At the top of a mast, 2.5 m above the floor, two 2 mm steel ropes turn over a wheel on their way from the lift drive to a cutter head.

Take the wheel's axis and mid-plane as datum. The ropes run 3.5 mm to each side of the mid-plane, and their centre lines must come down 45 mm apart. The wheel turns on a sealed 626 bearing, 6 x 19 x 6 mm, centred on the mid-plane. A lever moves beside it, 7.3 mm from the mid-plane, and a fixed bar that keeps the ropes in place has its surface 25.5 mm from the axis.

The drive can pull 400 N in all; count on one rope taking everything. Rope speed is 88 mm/s. There is dust and damp, and no one will lubricate it. 300 a year.

Acetal needs no oil, does not rust and is kind to the ropes. With the whole 400 N on one rope, the groove sees 400 / (22.5 x 2) = 8.9 MPa, which acetal carries easily.

The groove bottoms have a radius of 21.5 mm, which puts the rope centres on the 45 mm circle. Each groove is 2.4 mm wide with a round bottom and 3 mm deep, so a rope lies wholly below the 49 mm rim. The rim passes the keeper bar by 1 mm, less than a rope's thickness, so a slack rope cannot climb out.

The wheel is 13 mm wide. The bearing presses into an 18.92 mm seat against a 15 mm shoulder, and a circlip groove holds it on the open side. Grooves and seat are turned from rod in one chucking, so they run true to each other.

The part in build123d (millimetres):

```python
"""Sheave."""

from collections import namedtuple
from build123d import *

Ring = namedtuple("Ring", "bore d length")  # bearing, spacer, sleeve or washer
LEAD_IN = 0.5
B626 = Ring(6, 19, 6)
SHEAVE_SEAT = B626.d - 0.08
ROPE_D = 2
ROPE_IN = -14
ROPE_OUT = 31
ROPE_YS = (-3.5, 3.5)
SHEAVE, SHEAVE_CLIP, SHEAVE_CLIP_GROOVE_W = Ring(15, 49, 13), Ring(16, 20, 1), 1.1  # DIN 472 19
SHEAVE_PITCH_D = ROPE_OUT - ROPE_IN
SHEAVE_GROOVE = 2.4
BASE_UP = (Align.CENTER, Align.CENTER, Align.MIN)


def rims(part, *wanted):
    """The circular edges with these (diameter, z)."""
    return [e for e in part.edges().filter_by(GeomType.CIRCLE)
            if any(abs(2 * e.radius - d) < 1e-3 and abs(e.arc_center.Z - z) < 1e-3 for d, z in wanted)]


with BuildPart() as sheave:
    Cylinder(SHEAVE.d / 2, SHEAVE.length)
    Hole(SHEAVE.bore / 2)
    with Locations((0, 0, -B626.length / 2)):
        Cylinder(SHEAVE_SEAT / 2, SHEAVE.length, align=BASE_UP, mode=Mode.SUBTRACT)  # seat of a 626 bearing
    with Locations((0, 0, B626.length / 2)):
        Cylinder(SHEAVE_CLIP.d / 2, SHEAVE_CLIP_GROOVE_W, align=BASE_UP, mode=Mode.SUBTRACT)
    chamfer(rims(sheave, (SHEAVE_SEAT, SHEAVE.length / 2)), LEAD_IN)
    with BuildSketch(Plane.XZ):
        with Locations(*[((SHEAVE_PITCH_D - ROPE_D) / 2 + 5, y) for y in ROPE_YS]):
            SlotOverall(10, SHEAVE_GROOVE)
    revolve(axis=Axis.Z, mode=Mode.SUBTRACT)

result = sheave.part
```
